A tool socket sits with its shoulder against a 3 mm acetal wall and has to stay tight there although the plastic creeps and warms. Design the nut that pulls it in from behind.

- Stem: aluminium, M8 × 1, with a flat along one side. It ends 8 to 10 mm behind the wall, depending on a shim.
- Between wall and nut lie a plain and a wave washer, both 16 mm outside, together 2.4 mm thick as fitted.
- It is tightened by hand in an opening 23 mm wide and 11.5 mm deep behind the wall, then secured with thread lock.
- The whole carriage moves past a fixed rod, whose surface comes within 9 mm of the stem's axis.
- Working forces on the socket are below 10 N.
- 800 a year.

The wave washer does the springing, so the nut only has to hold it evenly and be easy to turn. A diameter of 16 mm matches the washers and passes the rod with 1 mm to spare.

At 4.5 mm long it ends 6.9 mm behind the wall. Even the shortest stem, at 8 mm, fills its thread, and 4.5 turns of M8 × 1 are ample for forces below 10 N.

There is no room for a spanner in the opening, but 3.5 mm remains at each side for fingertips, so the rim is round and knurled. Both rims have 0.4 mm chamfers, and the thread is countersunk at both ends, so either face can go first.

It is turned from brass C360, which cuts cleanly and doesn't seize on an aluminium thread.

The model, in build123d:

```python
"""Socket nut."""

from functools import cache
from build123d import *

STEM_D = 8
SOCKET_NUT_D, SOCKET_NUT_L = 16, 4.5  # it passes the fixed rod by 1


def outline(corners):
    """A face through corners (x, y) or (x, y, radius), looking up."""
    with BuildSketch() as sketch:
        Polygon([c[:2] for c in corners], align=None)
        for x, y, *radius in corners:
            if radius and radius[0]:
                fillet(sketch.vertices().sort_by_distance((x, y, 0))[0], radius[0])
    face = sketch.face()
    return face if face.normal_at().Z > 0 else -face


def turned(*profile):
    """Revolves a profile of (diameter, z) about z."""
    revolve(Plane.XZ * outline([(d / 2, z) for d, z in profile]), Axis.Z)


@cache
def make_socket_nut():
    """Knurled. Through a wave washer it draws the socket's shoulder down on its shim, however the wall creeps or cools."""
    end, mouth = SOCKET_NUT_L, STEM_D + 0.4
    with BuildPart() as part:
        turned((mouth, 0), (SOCKET_NUT_D - 0.8, 0), (SOCKET_NUT_D, 0.4), (SOCKET_NUT_D, end - 0.4), (SOCKET_NUT_D - 0.8, end), (mouth, end), (STEM_D, end - 0.2), (STEM_D, 0.2))
    return part.part


result = make_socket_nut()
```
